A robot's column turns a little more than half a turn each way, so its end stop must let it pass once and then block it. This part is pushed along by a lug on the column until it meets a crash damper on either side.

- Datum: its pivot, 552 mm from the column's axis.
- Pivot: a shoulder screw, 19.94 mm across, with 25.2 mm between seat and head.
- The column is 335 mm in radius at this height; its lug, of ductile iron, reaches out to 392 mm and ends in corners rounded to 5 mm.
- It meets a damper at 26.6° to either side. Damper and lug press on opposite flanks, at first in line, 176 mm from the pivot.
- Damper: 48 mm across with a 40 mm flat face, 150 kN over a stroke of 32 mm, centred on the part's thickness.
- Loaded so only in a crash; otherwise swings freely.
- 50 a year.

At first lug and damper press in line, and the lever is squeezed and hardly bent. As the damper gives way by 32 mm, the lever turns 10° further and the lug slides out along it to 207 mm, while the damper's middle then presses at 182 mm. With 150 x 182 / 207 = 132 kN at the lug, 25 mm further out, the lever is bent with 3300 N m.

A plain straight bar is used, 36 mm wide and 25 mm thick, which leaves 0.2 mm of play under the screw's head. Its section modulus is 5400 mm³, so the bending gives about 610 MPa. Quenched and tempered 42CrMo4 of this thickness yields at 650 MPa or more, which leaves little to spare.

The far end lies 212 mm from the pivot. That is well past the first contact at 176 mm, yet 340 mm from the column's axis when the lever points straight in, so it clears the column by 5 mm.

With the lug at 392 mm, the last contact is too near the end. The straight flank stops at 209 mm, where the corner's radius begins, only 2 mm past the lug at 207 mm. A cast lug little more than 1 mm short could slip off there and let the column run on. A lever 5 mm longer would leave 7 mm of flank there, but would touch the column. So the column's designer is asked to lengthen the lug by 3 mm, to reach 395 mm from the column's axis, and the lever is fitted only with that lug. The last contact then lies at 202 mm, with 7 mm of flank to spare, and the bending falls to about 500 MPa. The longer lug still passes the dampers by 3 mm.

The damper touches a strip 25 mm high across its 40 mm face, about 930 mm², so 150 kN gives 161 MPa. Quenched and tempered 42CrMo4 bears that as sold, without further heat treatment. On the other flank the lug's rounded corner bears on little more than a line. Its ductile iron is softer than the lever, so the corner is crushed first, and it may dent the flank too. Lug, lever and shoulder screw are therefore all checked after a crash.

The bar is sawn and milled. The pivot end is rounded to 18 mm about the hole so that it can swing, the far corners have 3 mm radii, and the hole is reamed to 20 mm.

The part in OpenSCAD (millimetres):

```openscad
// Stop lever.

$fn = 96;

lever = [230, 36, 25];  // length, width, thickness
lever_pin = 20;
corner_r = 3;
eps = 0.01;

module lever_outline() {
    length = lever[0];
    w = lever[1];
    hull() {
        circle(d = w);
        for (side = [-1, 1])
            translate([length - w / 2 - corner_r, side * (w / 2 - corner_r)])
                circle(r = corner_r);
    }
}

module lever_holes() {
    translate([0, 0, -eps])
        cylinder(d = lever_pin, h = lever[2] + 2 * eps);
}

difference() {
    linear_extrude(height = lever[2])
        lever_outline();
    lever_holes();
}
```
